- Turns the upright screw that lifts a milling machine's knee, once for every two turns of a level crank shaft.
- Datum: the point where the two axes cross, at 90°.
- Mate: bevel pinion, 18 teeth, module 3, face width 14 mm.
- Screw's end: splines 6 x 21 x 25, with a circlip whose lower face lies 26 mm below the datum.
- The knee has a flat face 55 mm below the datum, on which the wheel runs.
- Pocket: walls at least 58 mm from the screw's axis; the wheel is put in from above.
- Torque: 192 N m at most, when the feed's overload clutch slips. About 160 rpm at rapid.
- Oil comes from a hand oiler, daily.
- Needed: 300 a year.

Two crank turns for one of the screw call for 36 teeth against the pinion's 18. That makes the wheel 111 mm across its teeth, which still passes the pocket's walls at 58 mm from the axis.

I turn the blank from 20MnCr5, mill the teeth, broach the splines and case-harden it. At 192 N m the teeth carry 192 / 0.0477 = 4.0 kN at mid-face. The root then sees about 4000 / (14 x 2.65 x 0.44) = 245 MPa, which is why I want a hardened gear steel.

Behind the teeth is a plain 50 mm hub, 22 mm long. The lathe holds it there while both cones are turned, so they run true to each other. In the machine the hub's end runs on the knee's face, 55 mm from the crossing point, and that sets the depth of mesh.

The front face lies at 26 mm, right under the circlip, so clip and knee hold the wheel between them.

The part in CadQuery (millimetres):

```python
"""Lifting bevel wheel. The origin is the point where the two axes cross; z runs down from it, toward the hub's end."""

from math import acos, atan2, ceil, cos, degrees, hypot, pi, radians, sin, tan
import cadquery as cq

BACKLASH = 0.05  # off each flank of a tooth, in modules
SPLINE_25 = (6, 21, 25, 5)
LIFT_PINION, LIFT_WHEEL = (3, 18, 14, 40, 62), (3, 36, 14, 50, 55)  # bevel gears: the knee rises 3 for a turn of its crank, which takes 110 N at 250
module, teeth, face, hub_d, back = LIFT_WHEEL
mate = LIFT_PINION[1]


def half_tooth(module, teeth, r):
    """Half the angle that an involute tooth of 20 degrees takes at radius r, in degrees."""
    base = module * teeth / 2 * cos(radians(20))
    involute = lambda a: tan(a) - a
    return degrees((pi / 2 - BACKLASH) / teeth + involute(radians(20)) - involute(acos(min(1, base / r))))


# The cones' apex is the origin, the hub ends at z = back
r, height = module * teeth / 2, module * mate / 2
cone = atan2(r, height)
s, c = sin(cone), cos(cone)
toe = 1 - face * s / r
front = ceil((height - face * c) * (1 + 4.4 * s / mate))
tip, under = module, -2.2 * module


def heel(h, k=1):
    """The point (radius, z) at h above the pitch cone, on the back cone."""
    return k * (r + h * c), k * (height - h * s)


wheel = (
    cq.Workplane("XZ")
    .polyline([
        (0, front),
        (heel((height - front / toe) / s, toe)[0], front),
        heel(tip, toe),
        heel(tip),
        heel(under),
        (hub_d / 2, heel(under)[1]),
        (hub_d / 2, back),
        (0, back),
    ])
    .close()
    .revolve(360, (0, 0), (0, 1))
)

# Tooth gaps, tapering towards the apex
flank = []
for h in (-1.25 * module, 0, 1.3 * module):
    angle = radians(180 * c / teeth - half_tooth(module, teeth / c, r / c + h))
    rise = (r / c + h) * cos(angle) - r / c
    flank.append((rise, (r / c + h) * sin(angle) + BACKLASH * module / 2))


def gap_section(k):
    """The outline of a tooth gap, square to the pitch cone, at k of the way from the apex to the heel."""
    (u0, v0), (u1, v1), (u2, v2) = [(k * u, k * v) for u, v in flank]
    plane = cq.Plane(origin=(k * r, 0, k * height), xDir=(c, 0, -s), normal=(s, 0, c))
    return (
        cq.Workplane(plane)
        .moveTo(u0, v0)
        .threePointArc((u1, v1), (u2, v2))
        .lineTo(u2, -v2)
        .threePointArc((u1, -v1), (u0, -v0))
        .close()
        .val()
    )


gap = cq.Solid.makeLoft([gap_section(toe - 0.04), gap_section(1.04)], True)
gaps = (
    cq.Workplane("XY")
    .polarArray(0, 180 / teeth, 360, teeth)
    .eachpoint(lambda loc: gap.moved(loc))
)
wheel = wheel.cut(gaps)

# The bore, with straight-sided splines
count, minor, major, width = SPLINE_25
bore = cq.Workplane("XY").circle(minor / 2).extrude(back)
slot = (
    cq.Workplane("XY")
    .rect(major + 2, width)
    .extrude(back)
    .intersect(cq.Workplane("XY").circle(major / 2).extrude(back))
)
for i in range(count // 2):
    bore = bore.union(slot.rotate((0, 0, 0), (0, 0, 1), i * 360 / count))

result = wheel.cut(bore)
```
